In a home battery, eight cells are pressed lengthways between two end plates, and two closed loops keep them pressed once the row leaves the press; one such loop is wanted, 160,000 a year. Measured from the row's centre, the plates' outer faces lie at ±226.5 mm and their sides at ±80.5 mm, with corner radii of 6 mm, and each loop lies in a seat 16.5 mm wide between ribs 0.5 mm high. The row pushes outward with about 2.5 kN, shared by both loops; a splice plate 50 mm long and 0.8 mm thick closes each loop, and one long side of the row rests on a flat shelf through the loops, while the other has only 1.7 mm of room; there is more at the row's ends.

The loop has to hold its share of 2.5 kN in very little thickness. Two loops have four long runs, so each run pulls with 2,500 / 4 = 625 N. I take stainless steel 304 band of 16 x 0.8 mm: 625 / 12.8 mm² = 49 MPa, about a quarter of what soft 304 yields at. It fills the 16.5 mm seat with 0.25 mm to spare at each edge, and leaves 0.9 mm free on the side away from the shelf.

The band comes off a coil and is bent at four corners to the plates' 6 mm radius, so it lies flat on them. Its ends meet in the middle of one short side, with a gap of 0.1 mm. On the shelf's side the row would stand on the splice, and on the opposite one band and splice together, 1.6 mm thick, would leave only 0.1 mm. Inside, the loop is 452.7 mm long, 0.3 mm less than the row over its plates, so it sits taut.

The part in build123d (millimetres):

```python
"""Strap. A round-edged band bent into a loop, whose ends meet under the splice; drawn unstretched, and with square edges."""

from build123d import *

CELLS = 8
CELL_L = 160
CELL_T = 50
SEPARATOR_T = 1
SIDE_SHEET_T = 0.25
END_PAD_SET = 5
CELL_PITCH = CELL_T + SEPARATOR_T
ROW_L = CELLS * CELL_PITCH - SEPARATOR_T  # cells are graded so that a row is within 1 of this
STRAP_PLAY = 0.25
ROW_W = CELL_L + 2 * (SIDE_SHEET_T + STRAP_PLAY)
END_T = 18
END_R = 6
END_X = ROW_L / 2 + END_PAD_SET + END_T / 2
STRAP_T = 0.8
STRAP_W = 16
STRAP_STRETCH = 0.3
STRAP_SEAM = 0.1
STRAP_L = 2 * END_X + END_T - STRAP_STRETCH  # inside the loop
STAND = (Align.CENTER, Align.CENTER, Align.MIN)


def ring(length, width, r, land, t):
    """A flat ring round an opening of that size."""
    with BuildPart() as part:
        with BuildSketch():
            RectangleRounded(length + 2 * land, width + 2 * land, r + land)
            RectangleRounded(length, width, r, mode=Mode.SUBTRACT)
        extrude(amount=t)
    return part.part


with BuildPart() as part:
    add(ring(STRAP_L, ROW_W, END_R, STRAP_T, STRAP_W))
    with Locations((END_X + END_T / 2, 0)):
        Box(4 * STRAP_T, STRAP_SEAM, STRAP_W, align=STAND, mode=Mode.SUBTRACT)

result = part.part
```
